This is the body of a two-jaw lathe chuck that works in coolant and swarf and turns at up to 4200 rpm. Depths run back from its front face.

- Two opposed jaws slide 4.25 mm radially. Each has ribs 65 wide and 78 long at depths 19 to 35, a neck 42.96 wide ahead of them, a keel 34 wide to depth 38.5, and a hook. The hook's web, 17.5 wide, reaches radius 98 at its rounded root and depth 79, so the jaw can't enter from the rim.
- The ribs press forward with 37 kN at their inner ends and back with 51 kN at their outer ends.
- A plunger of 147.96 diameter slides behind the jaws and stops forward at depth 34.
- An adapter of 219.98 diameter seats at depth 95. Three M8 x 30 screws on a 196 circle, at 15°, 135° and 255° from one jaw, hold it and go 13 mm into the body.
- Six M16 x 120 screws on a 171.4 circle, 30° apart in two groups clear of the jaws, go 26 mm into the spindle, whose face is at depth 121.
- A cover, 112.8 across and 10 thick, closes the front. Four M6 x 12 screws on a 97 circle, 60° from the jaws' line, hold it and reach depth 18.5.
- Needed: 600 a year.

The ways need hard faces and the rest needs toughness. I take a tempered 42CrMo4 forged ring, turn and mill it, harden only the guideways by induction, and grind the fits.

The ways run right across, so cutter and wheel pass through. Their 43 mouth guides the necks with 0.04 of play, and the ribs have 1.5 free at each side. Pockets 22 wide clear the webs.

The jaws come in from behind. Ribs 78 x 65 have corners at radius 50.8, so the entry ahead of the plunger's bore is 104 across.

That bore is 148, which leaves 3.2 mm to the 17 mm bolt holes. Its floor stops the plunger, and a 4 mm relief beside it lets the wheel run out. Bolt heads seat 27 deep: 27 + 120 - 121 gives the 26 mm in the spindle.

The outside is 254, which leaves a 17 mm rim round the 220 recess.

The rim has an M12 hole for a lifting eye at depth 45, and a second one, equally deep, straight opposite for balance. One hole alone would leave the body about 18 g light at radius 114, which pulls with about 400 N at 4200 rpm.

CAD program (build123d, mm):

```python
"""Body."""

import math
from build123d import *

EDGE = 0.5  # small chamfers
HEAD_CHAMFER = 0.4  # clears the fillet under a loaded screw's head
BODY_D, BODY_L, RIM_CHAMFER = 254, 100, 1.5
RECESS_D, RECESS_DEEP = 220, 5  # mounting recess of a 10-inch power chuck
BORE_D, BORE_Z = 148, -34  # the plunger's bore and its floor
RUNOUT_W = 4  # relief for the grinding wheel
ENTRY_D, ENTRY_Z = 104, -18.5  # room through which the jaws reach their ways
THROAT_D = 86
SEAT_Z = RECESS_DEEP - BODY_L
FACE_RINGS, FACE_RING_DEEP = (142, 200), 0.4
HOLE_ANGLES = (60, 120, 240, 300)  # work stops and cover screws
STOP_CIRCLE, STOP_THREAD, STOP_DEEP, STOP_SINK = 223, 10, 18, 11
EYE_THREAD, EYE_DEEP, EYE_Z = 12, 21, -45  # for a lifting eye, and its twin opposite for balance
BOLT_CIRCLE, BOLT_ANGLES = 171.4, (60, 90, 120, 240, 270, 300)  # A2-8 nose
BOLT_HOLE = 17
BOLT_CBORE = 25
BOLT_SEAT = 27
WAY_W, WAY_RIB_W, WAY_KEEL_W = 43, 68, 37
RIB_FRONT, RIB_BACK, WAY_FLOOR = -19, -35, -39
LIP_CHAMFER = 1.5  # clears the round root of the jaw's rib
POCKET_W, POCKET_X, POCKET_Z = 22, 90, -80  # room for the hook's web
WEDGE_ANGLE, STROKE = 12, 20
SLOPE = math.tan(math.radians(WEDGE_ANGLE))
JAW_STROKE = STROKE * SLOPE
MARK_X, MARK_L, MARK_DEEP = 112.5, 5, 0.3  # a line on the jaw is read against three on the body
MARKS = [MARK_X - k * JAW_STROKE / 2 for k in range(3)]  # open, mid-stroke, shut
COVER_D = 113
COVER_T = 10
COVER_CIRCLE = 97
COVER_SCREW = (6, 12)
DRILL_POINT = 118
POINT = math.radians(DRILL_POINT / 2)
ADAPTER_CIRCLE, ADAPTER_ANGLES, ADAPTER_TAP = 196, (15, 135, 255), 15
ADAPTER_SCREW = (8, 30)
CORE = {5: 4.2, 6: 5, 8: 6.8, 10: 8.5, 12: 10.2}  # tap drills
PAST_THREAD = 4  # blind holes are drilled so much deeper than they are tapped
TOP = (Align.CENTER, Align.CENTER, Align.MAX)


def circle(d, angles):
    """Places (x, y) on a circle of holes."""
    return [(d / 2 * math.cos(math.radians(a)), d / 2 * math.sin(math.radians(a))) for a in angles]


def both_sides(half):
    """A symmetric outline from its right half."""
    return half + [(-u, v) for u, v in reversed(half)]


def rear(z):
    """The plane at z, seen from the spindle."""
    return Plane(origin=(0, 0, z), x_dir=(1, 0, 0), z_dir=(0, 0, -1))


def drilled(d, deep, thread=0, tapped=0):
    """What a drill of d leaves down from z = 0, and a tap after it."""
    with BuildPart() as hole:
        with BuildSketch(Plane.XZ):
            Polygon((0, 0), (0, -deep - d / 2 / math.tan(POINT)), (d / 2, -deep), (d / 2, 0), align=None)
        revolve(axis=Axis.Z)
        if thread:
            Cylinder(thread / 2, tapped, align=TOP)
    return hole.part


def tapped(thread, deep):
    return drilled(CORE[thread], deep + PAST_THREAD, thread, deep)


def mark():
    """An engraved line along y, about the origin."""
    with BuildPart() as line:
        with BuildSketch(Plane.XZ):
            RegularPolygon(MARK_DEEP, 4)
        extrude(amount=MARK_L, both=True)
    return line.part


rim, recess, bore, cover = BODY_D / 2, RECESS_D / 2, BORE_D / 2, COVER_D / 2
with BuildPart() as body:
    with BuildSketch(Plane.XZ):
        Polygon((THROAT_D / 2, -COVER_T), (cover, -COVER_T), (cover, -EDGE), (cover + EDGE, 0),
                (rim - RIM_CHAMFER, 0), (rim, -RIM_CHAMFER), (rim, RIM_CHAMFER - BODY_L), (rim - RIM_CHAMFER, -BODY_L),
                (recess + EDGE, -BODY_L), (recess, EDGE - BODY_L), (recess, SEAT_Z), (bore + EDGE, SEAT_Z), (bore, SEAT_Z + EDGE),
                (bore, BORE_Z - RUNOUT_W), (bore + EDGE, BORE_Z - RUNOUT_W), (bore + EDGE, BORE_Z),
                (ENTRY_D / 2, BORE_Z), (ENTRY_D / 2, ENTRY_Z), (THROAT_D / 2, ENTRY_Z), align=None)
        with Locations([(d / 2, 0) for d in FACE_RINGS]):
            RegularPolygon(FACE_RING_DEEP, 4, mode=Mode.SUBTRACT)
    revolve(axis=Axis.Z)
    with BuildSketch(Plane.YZ):  # both guideways, right across
        Polygon(*both_sides([(WAY_KEEL_W / 2, WAY_FLOOR), (WAY_KEEL_W / 2, RIB_BACK), (WAY_RIB_W / 2, RIB_BACK),
                             (WAY_RIB_W / 2, RIB_FRONT), (WAY_W / 2 + LIP_CHAMFER, RIB_FRONT), (WAY_W / 2, RIB_FRONT + LIP_CHAMFER),
                             (WAY_W / 2, -EDGE), (WAY_W / 2 + EDGE, 0)]), align=None)
    extrude(amount=rim, both=True, mode=Mode.SUBTRACT)
    with BuildSketch(Plane.XY.offset(POCKET_Z)):
        SlotCenterToCenter(2 * POCKET_X, POCKET_W)
    extrude(amount=WAY_FLOOR - POCKET_Z, mode=Mode.SUBTRACT)
    with Locations(circle(BOLT_CIRCLE, BOLT_ANGLES)):
        CounterBoreHole(BOLT_HOLE / 2, BOLT_CBORE / 2, BOLT_SEAT)
        with Locations((0, 0, -BOLT_SEAT)):
            CounterSinkHole(BOLT_HOLE / 2, BOLT_HOLE / 2 + HEAD_CHAMFER, counter_sink_angle=90)
    with Locations(circle(STOP_CIRCLE, HOLE_ANGLES)):
        add(tapped(STOP_THREAD, STOP_DEEP), mode=Mode.SUBTRACT)
        CounterSinkHole(STOP_THREAD / 2, STOP_SINK / 2, STOP_DEEP, counter_sink_angle=90)
    with Locations([(x, -WAY_W / 2) for x in MARKS]):
        add(mark(), mode=Mode.SUBTRACT)
    with Locations(circle(COVER_CIRCLE, HOLE_ANGLES)):
        Cylinder(COVER_SCREW[0] / 2, -ENTRY_Z, align=TOP, mode=Mode.SUBTRACT)
    with Locations(rear(SEAT_Z)), Locations([(x, -y) for x, y in circle(ADAPTER_CIRCLE, ADAPTER_ANGLES)]):
        add(tapped(ADAPTER_SCREW[0], ADAPTER_TAP), mode=Mode.SUBTRACT)
    for side in (1, -1):
        with Locations(Plane((0, side * rim, EYE_Z), z_dir=(0, side, 0))):
            add(tapped(EYE_THREAD, EYE_DEEP), mode=Mode.SUBTRACT)

result = body.part
```
